The drone's 10.5 kg battery is lowered by hand into a well. At each end of the well one part must steer it, carry it and provide the pivot for a turn button.

Datum: the frame's top face, the battery's centre line, and the aircraft's middle plane. The top face begins 142 mm from the middle plane, with M4 threads at 156 mm, 16 mm either side of the centre line. The battery's end wall is at 131 mm, with ribs to 132.2. Two upright rails on it, 39.6 mm apart at the top, reach out to 136.5. The battery's rim is 4 mm thick and reaches out to 144 mm, with a tab 24 mm wide to 151 under the button. It must rest 14 mm above datum.

The button is 4.5 mm thick with an 8.3 mm bore. It turns at 160 mm, its underside 18.3 mm up, with a 0.6 mm spring washer above it, then a 16 × 1.2 mm steel washer and a 3.5 × 13 mm screw. Allow 4 g on landing. 40,000 a year, wet and dusty.

At 4 g the battery presses on each guide with 10.5 × 9.81 × 4 / 2 = 206 N. Any sound plastic block bears that. I mould it in PA6-GF30, which is tough and lets a screw form its own thread in the pin.

A tongue 38.6 mm wide hangs 30 mm down into the well. It enters between the rails, with 0.5 mm of play per side once the battery is home and more lower down, where the rails are thinner. So the battery finds its way in and is only steered closely at the end.

The block on the frame is 14 mm high, and the rim stands on its top. Two deep pockets core it, and their 4 mm floors take the M4 screws. These pockets and the hollow tongue open upward, and without drains each would hold about 5 ml of rain or spray. So a slot 3 mm wide goes right through each pocket's floor and runs out under the front wall to the well, beside the tongue. A shallow groove under the block would soon clog with dust. The tongue's floor has a slot of 20 × 3 mm.

A post rises to 18.3 mm and ends in an 8 mm pin, 5.1 mm long: the button plus its spring washer. The screw then tightens the steel washer on the pin, not on the button, which stays free to turn. The washer must not be left out: the screw's head, about 7 mm wide, would pass through the button's 8.3 mm bore.

The model, in CadQuery:

```python
"""Battery guide. Lies on the rear frame at +y; its tongue runs between two rails of the battery, whose rim stands on it.

Drawn in the aircraft's coordinates: the frame's top face is z = 560, the battery's centre line x = 206, the middle plane y = 0.
"""

import cadquery as cq

DRAFT = 1.5  # castings and mouldings
CLEAR = {3: 3.4, 4: 4.5, 5: 5.5, 6: 6.6, 8: 9}
ROOF_Z = 560
SPRING_GAP = 0.6
PACK_X = 206
PACK_RIM = 578
GUIDE_SCREWS, LATCH_Y, LATCH_Z, LATCH_T, LATCH_PIN = [(x, 156) for x in (190, 222)], 160, PACK_RIM + 0.3, 4.5, 8


def tile(width, height, r, x, y, start, end, draft=DRAFT):
    """A block with rounded corners, drawn at level start, extruded to level end and narrowing by the draft."""
    sketch = cq.Sketch().rect(width, height).vertices().fillet(r)
    return cq.Workplane("XY", origin=(x, y, start)).placeSketch(sketch).extrude(end - start, taper=draft)


def disc(d, start, end, draft=DRAFT):
    """A round pin on the latch's axis, narrowing from level start to level end."""
    return cq.Workplane("XY", origin=(PACK_X, LATCH_Y, start)).circle(d / 2).extrude(end - start, taper=draft)


PILOT = 2.85
RAIL_X = 22

top = PACK_RIM - 4
pin_top = LATCH_Z + LATCH_T + SPRING_GAP

screws = cq.Workplane("XY", origin=(0, 0, ROOF_Z - 1)).pushPoints(GUIDE_SCREWS).circle(CLEAR[4] / 2).extrude(6)
block_drains = (
    cq.Workplane("XY", origin=(0, 0, ROOF_Z))
    .pushPoints([(184.5, 143), (227.5, 143)])
    .rect(3, 10)
    .extrude(5, taper=DRAFT)
)

result = (
    tile(54, 29.5, 3, PACK_X, 153.25, top, ROOF_Z)
    .union(tile(2 * RAIL_X - 5.4, 8.4, 1, PACK_X, 136.7, top, ROOF_Z - 30, draft=0.5))
    .cut(tile(22.5, 23.5, 2, 193.25, 153.25, top, ROOF_Z + 4))
    .cut(tile(22.5, 23.5, 2, 218.75, 153.25, top, ROOF_Z + 4))
    .cut(tile(2 * RAIL_X - 10, 4, 1, PACK_X, 136.7, top, ROOF_Z - 28, draft=0.5))
    .union(disc(11.6, ROOF_Z + 3, LATCH_Z, draft=0.5))  # the latch's post
    .union(disc(LATCH_PIN, LATCH_Z, pin_top, draft=0.5))
    .cut(disc(PILOT, pin_top, ROOF_Z + 9, draft=0.5))
    .cut(disc(6, ROOF_Z, ROOF_Z + 10))
    .cut(screws)
    .cut(block_drains)  # drain the block's pockets into the well, beside the tongue
    .cut(tile(20, 3, 1, PACK_X, 136.7, ROOF_Z - 27, ROOF_Z - 31, draft=0))  # drains the tongue
)
```
